Please design the left front post of an oak cabinet, 300 a year. All sizes are in mm from its outer face, the cabinet's front and the floor.

Behind it, at depth 42, stands a side panel 19 thick, set in 3, joined by 8 mm dowels at heights 240, 480, 720 and 1,000. Two boards run to that panel's inner face and reach forward to depth 20.5, into the post's space: the bottom (heights 84 to 103) and a rail's lip (808 to 820). A head rail lies on top at 1,050, on two 8 mm dowels at 16.5 and 48.5, depth 21. A door's edge passes at 68, and a door stop is glued to the inner face from depth 29 to 42.

Underneath goes a glide 16 across and 3 high, with a 5 x 12 stem, as far forward as is sound. If the loaded cabinet rocks forward, the post takes 1,550 N.

The post is solid oak, planed to one section of 65 x 42 with 1.5 chamfers on its front corners, then crosscut to 1,047. The width leaves 3 to the door, and the depth meets the side panel.

Two housings in the rear face, 22.1 deep, take the bottom's corner and the rail's lip. They are 0.6 higher than the boards. The router leaves 6 mm radii at their ends, so I run them 6 past the side panel's inner face. The boards then seat square, and the panel covers the round ends.

Dowel holes are 13 deep for the side panel and 24 deep in the top end, where there is length to spare.

The glide sits at depth 9, almost under the front face, because every millimetre forward helps against tipping. Under 1,550 N it presses on the end grain with 1,550 / 181 = 8.6 MPa, which oak takes easily along the grain.

The part in CadQuery (millimetres):

```python
"""Left upright. x counts from the middle of its width, so its outer face is at x = -32.5; y counts from the front and z from the floor."""

import cadquery as cq

HEIGHT = 1110
FRAME_W, FRAME_T, HEAD_H = 65, 42, 60
T = 19
SIDE_INSET = 3
GAP, EASE = 3, 1.5                         # round the fronts; chamfer of the upright's front corners
DRAWER_H = 175
GRIP_GAP = 32
HEAD_Z = HEIGHT - HEAD_H
DRAWER_Z = HEAD_Z - GAP - DRAWER_H
DOOR_TOP = DRAWER_Z - GRIP_GAP
DOOR_GAP = 1.5                             # between a shut door and the body
CASE_Y = T + DOOR_GAP
BOTTOM_Z = 84
GRIP_DEEP, LIP_T = 20, 12                  # floor of the grip channel below the doors' top; its thickness
FIT = 0.6                                  # room in grooves, notches and housings for stock and coat
CORNER_R = 6                               # inside corners and reliefs left by the router
GLIDE_H = 3
STEM_D = 5
STEM_L = 12
FRONT_GLIDE_Y = 9
GRIP_Z = DOOR_TOP - GRIP_DEEP - LIP_T
HOUSING_DEEP = FRAME_T - CASE_Y + FIT
PITCH = 32
PAIR = (-PITCH / 2, PITCH / 2)
DOWEL_D, IN_FACE, IN_EDGE, GLUE_ROOM = 8, 12, 23, 1
UPRIGHT_DOWEL_Z = (240, 480, 720, 1000)


def frame_section(width):
    """A frame member's section, across and back from its face."""
    w = width / 2
    return [(EASE - w, 0), (w - EASE, 0), (w, EASE), (w, FRAME_T), (-w, FRAME_T), (-w, EASE)]


def housing(hand, z, high):
    """A recess behind an upright that takes the bottom's corner or the grip rail's lip; the side covers its round end."""
    return (
        cq.Workplane("XZ", origin=(-hand * FRAME_W / 2, FRAME_T, z + high / 2))
        .rect(2 * (FRAME_W - SIDE_INSET - T + CORNER_R), high + FIT)
        .extrude(HOUSING_DEEP)
        .edges("|Y")
        .fillet(CORNER_R)
    )


hand = -1

upright = (
    cq.Workplane("XY", origin=(0, 0, GLIDE_H))
    .polyline(frame_section(FRAME_W))
    .close()
    .extrude(HEAD_Z - GLIDE_H)
)

for z, high in ((BOTTOM_Z, T), (GRIP_Z, LIP_T)):
    upright = upright.cut(housing(hand, z, high))

# dowels in the back face
upright = (
    upright.copyWorkplane(cq.Workplane("XZ", origin=(0, FRAME_T, 0)))
    .pushPoints([(hand * (FRAME_W / 2 - SIDE_INSET - T / 2), z) for z in UPRIGHT_DOWEL_Z])
    .circle(DOWEL_D / 2)
    .cutBlind(IN_FACE + GLUE_ROOM)
)

# dowels in the top end
upright = (
    upright.copyWorkplane(cq.Workplane("XY", origin=(0, 0, HEAD_Z)))
    .pushPoints([(p, FRAME_T / 2) for p in PAIR])
    .circle(DOWEL_D / 2)
    .cutBlind(-(IN_EDGE + GLUE_ROOM))
)

# glide stem in the foot
upright = (
    upright.copyWorkplane(cq.Workplane("XY", origin=(0, 0, GLIDE_H)))
    .pushPoints([(0, FRONT_GLIDE_Y)])
    .circle(STEM_D / 2)
    .cutBlind(STEM_L + 1)
)

result = upright
```
